This piece carries the two sliding rack jaws of a servo gripper. Distances run forward from the body's front face, heights from the centre line, and sideways figures from it to the right, as seen from behind.

- Body: front face 52 mm wide, from 17 mm above the centre line to 38 mm below; 28 mm bearing bore, its bearing 3 mm inside; M4 threads at (±21.5, 12) and (±12, -30); 4 mm dowel at (0, -24).
- A pinion with 15.4 mm teeth passes through.
- Jaws: backs 20.96 mm apart, lying from 20 to 48 mm and sliding sideways. A guide plate and shim behind them start at 16.7 mm, with M2.5 screws at ±12.6.
- Front cover at 63 mm: M3 screws at (12, 13) and (-12, -13).
- Guards above and below: upright M3 screws at ±7, 52 mm forward.
- From 10 mm forward, room is 33 mm wide and 38 mm high.
- A 4 × 20 mm switch over the upper jaw, adjustable lengthwise by 6.3 mm.
- Grease access from below.
- Stall: the racks push 600 N apart, 39 mm forward, and twist with 23 N m.

Yearly need: 50.

The jaws need a stiff fork, open at both sides, that is true to the pinion's bore. I mill flange, post and fork from one piece of 7075, so only one joint lies between bearing and slides.

The post is 32 mm wide, which leaves the closed fingers 0.5 mm a side. It is 34 mm high, so the fork's walls are about 6.5 mm. The racks' 600 N acts 22 mm from the channel's floor and bends a wall to about 60 MPa, and the twist adds about as much.

Hard anodising gives the aluminium a sliding surface. The channel is milled to 21.04 mm and the coat brings it to 21. The dowel hole has no such allowance: the coat would close it from 4.02 to 3.98 mm, too tight for its 4 mm dowel. It would also tighten the threads, and leave the pilot only 0.01 mm of its 0.05 mm play. So I have the dowel hole and the threads plugged, and the pilot masked, before the piece is anodised.

A 3 mm pilot centres the nose in the bearing bore and holds the bearing. The 16 mm way lets the pinion's teeth through. The switch lies in a bore in the upper wall, under a slot through which its screw is reached and moved. An M6 thread below takes a grease nipple.

CAD program (FreeCAD, mm):

```python
"""Nose.

The origin lies on the centre line at the body's front face. Z runs to the rear, so forward is -Z; Y is up, and X points right as seen from behind.
"""

import FreeCAD as App
import Part
from FreeCAD import Vector

PITCH = {2: 0.4, 2.5: 0.45, 3: 0.5, 4: 0.7, 5: 0.8, 6: 1, 8: 1.25}  # ISO coarse threads
CLEARANCE = {2.5: 2.9, 3: 3.4, 4: 4.5, 5: 5.5}
B6001 = (12, 28, 8)
LEAD_IN = 0.5
SLIP, PILOT_PLAY = 0.02, 0.05  # added to the dowel hole's diameter, and taken off the pilot's
DOWEL = 4
BODY_W = 52
BODY_TOP = 17
BODY_BOTTOM = 38
BODY_R = 4
NOSE_FLANGE_T, NOSE_L, NOSE_W, NOSE_H = 5.5, 63, 32, 34
NOSE_SCREW = (21.5, 12)
NOSE_LOW_SCREW, NOSE_DOWEL = (12, -30), (0, -24)
NOSE_PILOT_L, NOSE_RECESS, PINION_WAY = 3, 20, 16
NIPPLE_Z = -12
SWITCH_D = 4
SWITCH_Y = 13.5
SWITCH_BORE_Z = -39.5
SLOT_W, SLOT_L, SLOT_Z, NOTCH_L = 4.2, 11, -24.5, 5
CHANNEL_H, CHANNEL_FLOOR, COAT_GROWTH = 21, 16.7, 0.02  # the channel is milled wider by what its hard coat builds up
GUIDE_SCREW = 12.6
COVER_SCREW, GUARD_SCREW = (12, 13), (7, -52)  # across and up; across and from the nose's rear face
FORK_H = CHANNEL_H + 2 * COAT_GROWTH
REAR = Vector(0, 0, 1)
FRONT = Vector(0, 0, -1)
TOP = Vector(0, 1, 0)
BOTTOM = Vector(0, -1, 0)


class Holes:
    """One line of a hole table."""

    def __init__(self, face, at, d, depth, kind="drilled", through=False, head=(0, 0)):
        self.face = face  # the way that their face looks
        self.at = at  # centres on that face
        self.d = d
        self.depth = depth
        self.kind = kind  # drilled, reamed or tapped
        self.through = through
        self.head = head  # counterbore: diameter, depth

    @property
    def core(self):
        """Diameter and depth of the hole that is drilled for a tap or reamer."""
        if self.kind == "tapped":
            return round(self.d - PITCH[self.d] + 0.001, 1 if self.d > 3 else 2), self.depth + 2 * PITCH[self.d]
        return round(self.d - 0.2, 1), self.depth + 0.6


def tapped(face, at, m, depth, **more):
    return Holes(face, at, m, depth, "tapped", **more)


def reamed(face, at, d, depth, **more):
    return Holes(face, at, d, depth, "reamed", **more)


def clear(face, at, m, depth):
    """Clearance holes for a screw M m."""
    return Holes(face, at, CLEARANCE[m], depth, through=True)


def drill(shape, table):
    """Cuts a hole table from a shape."""
    for holes in table.values():
        inward = holes.face * -1
        for p in holes.at:
            shape = shape.cut(Part.makeCylinder(holes.d / 2, holes.depth, Vector(*p), inward))
            if holes.kind in ("tapped", "reamed") and not holes.through:
                shape = shape.cut(Part.makeCylinder(holes.core[0] / 2, holes.core[1], Vector(*p), inward))
            if holes.head[1]:
                shape = shape.cut(Part.makeCylinder(holes.head[0] / 2, holes.head[1], Vector(*p), inward))
    return shape


def two(x, y, z):
    return [(-x, y, z), (x, y, z)]


def opposite(x, y, z):
    return [(x, y, z), (-x, -y, z)]


def slot(front, rear):
    """A round-ended slot between two z, from the switch bore's axis up to the nose's top."""
    r = SLOT_W / 2
    a, b = Vector(-r, SWITCH_Y, front + r), Vector(r, SWITCH_Y, front + r)
    c, d = Vector(r, SWITCH_Y, rear - r), Vector(-r, SWITCH_Y, rear - r)
    wire = Part.Wire([
        Part.Arc(a, Vector(0, SWITCH_Y, front), b).toShape(),
        Part.LineSegment(b, c).toShape(),
        Part.Arc(c, Vector(0, SWITCH_Y, rear), d).toShape(),
        Part.LineSegment(d, a).toShape(),
    ])
    return Part.Face(wire).extrude(Vector(0, NOSE_H / 2 - SWITCH_Y, 0))


# Before hard anodising, the dowel hole and all threads are plugged, and the pilot is masked: their sizes hold for bare metal.
NOSE_HOLES = {
    "pinion way": Holes(REAR, [(0, 0, NOSE_PILOT_L)], PINION_WAY, NOSE_PILOT_L + CHANNEL_FLOOR, through=True, head=(NOSE_RECESS, 2)),
    "screws": clear(REAR, two(*NOSE_SCREW, 0) + two(*NOSE_LOW_SCREW, 0), 4, NOSE_FLANGE_T),
    "dowel": reamed(REAR, [(*NOSE_DOWEL, 0)], DOWEL + SLIP, NOSE_FLANGE_T, through=True),
    "switch bore": Holes(REAR, [(0, SWITCH_Y, NOSE_PILOT_L)], SWITCH_D + 0.1, NOSE_PILOT_L - SWITCH_BORE_Z),
    "guide screws": tapped(FRONT, two(GUIDE_SCREW, 0, -CHANNEL_FLOOR), 2.5, 6),
    "cover screws": tapped(FRONT, opposite(*COVER_SCREW, -NOSE_L), 3, 10),
    "guard screws": clear(TOP, two(GUARD_SCREW[0], NOSE_H / 2, GUARD_SCREW[1]), 3, NOSE_H),
    "grease nipple": tapped(BOTTOM, [(0, -NOSE_H / 2, NIPPLE_Z)], 6, (NOSE_H - PINION_WAY) / 2 + 1, through=True),
}

flange = Part.makeBox(BODY_W, BODY_TOP + BODY_BOTTOM, NOSE_FLANGE_T, Vector(-BODY_W / 2, -BODY_BOTTOM, -NOSE_FLANGE_T))
flange = flange.makeFillet(BODY_R, [e for e in flange.Edges if e.BoundBox.ZLength > NOSE_FLANGE_T / 2])
block = Part.makeBox(NOSE_W, NOSE_H, NOSE_L, Vector(-NOSE_W / 2, -NOSE_H / 2, -NOSE_L))

# pilot, which also holds the front bearing
pilot_r = (B6001[1] - PILOT_PLAY) / 2
pilot = Part.makeCylinder(pilot_r, NOSE_PILOT_L - LEAD_IN)
pilot = pilot.fuse(Part.makeCone(pilot_r, pilot_r - LEAD_IN, LEAD_IN, Vector(0, 0, NOSE_PILOT_L - LEAD_IN)))

nose = flange.fuse(block).fuse(pilot).removeSplitter()

# jaw channel, with a lead-in at its mouth
half = FORK_H / 2
channel = Part.makePolygon([
    Vector(-NOSE_W, -half - LEAD_IN, -NOSE_L),
    Vector(-NOSE_W, half + LEAD_IN, -NOSE_L),
    Vector(-NOSE_W, half, -NOSE_L + LEAD_IN),
    Vector(-NOSE_W, half, -CHANNEL_FLOOR),
    Vector(-NOSE_W, -half, -CHANNEL_FLOOR),
    Vector(-NOSE_W, -half, -NOSE_L + LEAD_IN),
    Vector(-NOSE_W, -half - LEAD_IN, -NOSE_L),
])
nose = nose.cut(Part.Face(channel).extrude(Vector(2 * NOSE_W, 0, 0)))

nose = drill(nose, NOSE_HOLES)
nose = nose.cut(slot(SLOT_Z - SLOT_L / 2, SLOT_Z + SLOT_L / 2))  # to set the switch along the jaw's slanted magnet
nose = nose.cut(slot(-NOTCH_L, 2 * NOTCH_L))  # its lead comes up here

result = nose.removeSplitter()
Part.show(result)
```
